A gear motor charges the breaker's springs through a chain. I need the piece that carries this motor on the neighbouring worm case.

Datum is the common shaft axis and the motor's face. The case's face lies 54 mm away, parallel to it. The motor has a pilot 32 mm across and 5 mm high, and M6 threads 23 mm to either side, 47.5 mm below the axis. Screws for them come through the case. Two 5 mm dowels stand 8 mm out of the case, 29 mm to either side and 30.5 mm below the axis.

Between the faces runs a sprocket, 66 mm across with its chain, which leaves upward. Its hub, 44 mm across, starts 6 mm from the motor's face. The motor's shaft ends in a roller clutch inside that sprocket. The clutch has no bearing of its own, so the shafts must line up.

A flat stay lies 35 mm in front of the axis. It is to be screwed on 14 mm from the motor's face and 35.5 mm below the axis, and presses down there with 0.7 kN. Charging torque is 28 N m, the motor weighs 2.5 kg, and we build 1,000 breakers a year with one each.

Lining up the motor's shaft with the clutch decides the layout. The pilot's bore and the dowel holes are cut in one holding, so only the fits of pilot and dowels lie between motor and case.

The chain leaves upward, so the bracket passes underneath: a web 5 mm thick carries the motor, and a trough on two feet joins it to the case. The trough's flanks stay 35.5 mm from the axis, 2.5 mm clear of the chain. The long motor screws run through the feet, which take their clamping force in straight compression. The dowels, 58 mm apart, hold the torque with 28/0.058 = 480 N each, or 12 MPa over 5 x 8 mm of aluminium. The stay presses 6 mm in front of the front dowel, and at worst adds 0.7 x 64/58 = 0.77 kN to it. That makes 1.25 kN or 31 MPa, which A356 still bears easily.

At 1,000 a year a gravity die in A356 suits this shape better than milling away most of a block. Everything tapers away from the web's inner face, so the die parts there and needs no loose core. Motor face, case face and front are milled, and the front has an M6 thread for the stay.

The part in FreeCAD (millimetres):

```python
"""Motor bracket. Its bore takes the motor's pilot and two dowels set it on the worm case, so that the motor's shaft runs true in its clutch.

x runs from the motor to the case, y to the rear, z up. The shaft axis lies at y = 55, z = 172.5, the motor's face at x = 80 and the case's at x = 134.
"""

import FreeCAD as App
import Part
from FreeCAD import Vector
from math import radians, sqrt, tan

ROOF_Z = 494
WORM_Z = 210
WORM_MODULE = 2.5
WORM_TEETH = 20
WORM_PITCH_D = 25
DRIVE = (55, WORM_Z - (WORM_MODULE * WORM_TEETH + WORM_PITCH_D) / 2)
CASE_X = 134
CASE_FRONT = 20
CASE_REAR = 90
GEARBOX_FACE = 80
PILOT_D = 32
PILOT_L = 5
DOWELS, DOWEL_D, DOWEL_L, CHAIN_ROOM_R = [(26, 142), (84, 142)], 5, 16, 35.5
MOTOR_SCREWS = [(32, 125), (78, 125)]
STAY_SCREWS = [(94, 137), (174, 137)]
X, Y = Vector(1, 0, 0), Vector(0, 1, 0)


def outline(corners, x, inset=0):
    """A polygon across x, from counterclockwise (y, z) corners. A third number rounds its corner; an inset moves its sides inwards."""
    arcs = []
    for i, (u, v, radius) in enumerate(corners):
        before, after = corners[i - 1], corners[(i + 1) % len(corners)]
        a = Vector(0, u - before[0], v - before[1]).normalize()
        b = Vector(0, after[0] - u, after[1] - v).normalize()
        turn, spread = X.dot(a.cross(b)), 1 + a.dot(b)
        corner = Vector(x, u, v) + X.cross(a + b) * (inset / spread)
        r = radius - inset if turn > 0 else radius + inset
        reach = r * abs(turn) / spread
        middle = corner + (b - a).normalize() * (r * (sqrt(2 / spread) - 1))
        arcs.append((corner - a * reach, middle, corner + b * reach))
    edges = []
    for i, arc in enumerate(arcs):
        edges.append(Part.LineSegment(arcs[i - 1][2], arc[0]).toShape())
        edges.append(Part.Arc(*arc).toShape())
    return Part.Wire(edges)


def drafted(corners, start, end, angle=1):
    """A pad of a moulding along x, which narrows from start to end."""
    inset = abs(end - start) * tan(radians(angle))
    return Part.makeLoft([outline(corners, start), outline(corners, end, inset)], True, True)


def drill(diameter, start, end, centres):
    """Cylinders along x at (y, z) centres."""
    return [Part.makeCylinder(diameter / 2, end - start, Vector(start, y, z), X) for y, z in centres]


CAST_STOCK = 2
CAST_FILLET = 2
TROUGH_ZS, TROUGH_ARCH, WEB_BRIM = (117, 148), (26, 129), 2.5  # of the motor bracket


def arched(bottom, width, top, radius):
    """An arch in the middle of a casting's lower edge; an ear, if it points down."""
    near, far = DRIVE[0] - width / 2, DRIVE[0] + width / 2
    return [(near, bottom, radius), (near, top, radius), (far, top, radius), (far, bottom, radius)]


def make_motor_bracket_casting():
    """A trough on two feet passes under the small sprocket; a web at its end carries the motor."""
    (y, z), (bottom, top), web, front = DRIVE, TROUGH_ZS, GEARBOX_FACE + PILOT_L, CASE_FRONT - CAST_STOCK
    vee, face = z - CHAIN_ROOM_R * sqrt(2), GEARBOX_FACE - CAST_STOCK
    feet = [(front, bottom, 5), *arched(bottom, *TROUGH_ARCH, 5), (CASE_REAR, bottom, 5)]
    near, far, foot = front - WEB_BRIM, CASE_REAR + WEB_BRIM, bottom - WEB_BRIM
    plate = drafted([(near, foot, 8), (far, foot, 8), (far, top + 6, 10), (y + 18, z + 24, 20), (y - 18, z + 24, 20), (near, top + 6, 10)], web, face)
    trough = drafted([*feet, (CASE_REAR, top, 3), (y + top - vee, top, 3), (y, vee, CHAIN_ROOM_R - 2), (y - top + vee, top, 3), (front, top, 3)], web, CASE_X + CAST_STOCK)
    casting = plate.fuse(trough).removeSplitter()
    # the foot of the trough, on the web
    brim = [f for f in casting.Faces if abs(f.CenterOfMass.x - web) < 0.01][0]
    edges = [e for w in brim.Wires if not w.isSame(brim.OuterWire) for e in w.Edges]
    return casting.makeFillet(CAST_FILLET, edges)


web, casting = GEARBOX_FACE + PILOT_L, make_motor_bracket_casting()
bracket = casting.common(Part.makeBox(CASE_X - GEARBOX_FACE, 2 * CASE_REAR - CASE_FRONT, ROOF_Z, Vector(GEARBOX_FACE, CASE_FRONT, 0)))
holes = [
    *drill(PILOT_D, GEARBOX_FACE, web, [DRIVE]),
    *drill(6.6, GEARBOX_FACE, CASE_X, MOTOR_SCREWS),
    *drill(DOWEL_D, CASE_X - DOWEL_L / 2 - 1, CASE_X, DOWELS),
    *[Part.makeCylinder(6 / 2, 14, Vector(x, CASE_FRONT, z), Y) for x, z in STAY_SCREWS[:1]],
]
bracket = bracket.cut(holes).removeSplitter()

result = bracket
Part.show(result)
```
